- Half the body of a flat battery housing for 50 m of water; two identical halves make one body. 40 a year.
- Outside section of the closed body: 220 × 84 mm, corner radius 15 mm, to match a milled frame at each end. The frames leave 325 mm between them.
- Each joint, to the other half and to the frames, is permanent and watertight.
- A web on the centre line props the two wide faces apart. It is tacked at its ends only, close to the frames.
- The body passes through openings of 223 × 87 mm in the vehicle's cross walls.
- Pressure: 5 bar from outside.
- Fresh and brackish water.

Pressure bends the wide faces between the web and the sides. For a 6 mm wall that span is 107 mm: 0.5 × 107² / 12 = 477 N·mm per mm of length, or 80 MPa. The corners give a little, which brings the web line to about 90 MPa. 5052-H32 yields at 160 MPa or more, but where a weld has annealed it only about 65 MPa is sure. So the web must not be welded along its length; the tacks at its ends lie where the frames hold the faces.

I choose 5052-H32 because it welds well and takes the 9 mm inside bend radius, 1.5 times its thickness. 6061-T6 would be likely to crack there.

The half is a channel 220 mm wide and 42 mm high with two bends, so a press brake can make it. The seams fall at mid-height of the short sides, where the wall's bending is near its least.

All four joining edges are bevelled 30° to a depth of 5 mm, leaving a 1 mm land. Two such edges make a 60° V that can be welded right through and dressed flush, so the body still passes the cross walls.

The model, in OpenSCAD:

```openscad
// Hull shell. Half of the hull, bent from plate and bevelled all round; z is up. The beads fill the bevels and are dressed flush, and aren't drawn

$fn = 96;
eps = 0.01;

HULL_W = 220;
HULL_H = 84;
HULL_R = 15;
HULL_FRONT = -235;
HULL_WALL = 6;
FRAME_L = 26;
WELD_LAND = 1;
WELD_BEVEL = 30;
BEVEL_DEPTH = HULL_WALL - WELD_LAND;
BEVEL_W = BEVEL_DEPTH * tan(WELD_BEVEL);
COVER_T = 6;
HULL_REAR = 154;
SHELL_Y = [HULL_FRONT + COVER_T + FRAME_L, HULL_REAR - COVER_T - FRAME_L];
SHELL_L = SHELL_Y[1] - SHELL_Y[0];


// The hull's section, drawn in by inset all round.
module section(inset = 0) {
    r = HULL_R - inset;
    hull()
        for (x = [-1, 1], y = [-1, 1])
            translate([x * (HULL_W / 2 - HULL_R), y * (HULL_H / 2 - HULL_R)])
                circle(r);
}


// The full hull, with the weld bevel round both end faces.
module bevelled_hull() {
    hull() {
        linear_extrude(SHELL_L - 2 * BEVEL_W, center = true)
            section();
        linear_extrude(SHELL_L, center = true)
            section(BEVEL_DEPTH);
    }
}


// Everything above the seam, with the weld bevel along both sides.
module above_seam() {
    seam = [
        [HULL_W / 2 - BEVEL_DEPTH, 0],
        [HULL_W / 2 + eps, -BEVEL_W - eps * tan(WELD_BEVEL)],
        [HULL_W / 2 + eps, HULL_H]
    ];
    polygon(concat(seam, [for (i = [2:-1:0]) [-seam[i][0], seam[i][1]]]));
}


translate([0, 0, HULL_H / 2])
    rotate([90, 0, 0])
        difference() {
            bevelled_hull();
            linear_extrude(SHELL_L + 2 * eps, center = true)
                union() {
                    section(HULL_WALL);
                    above_seam();
                }
        }
```
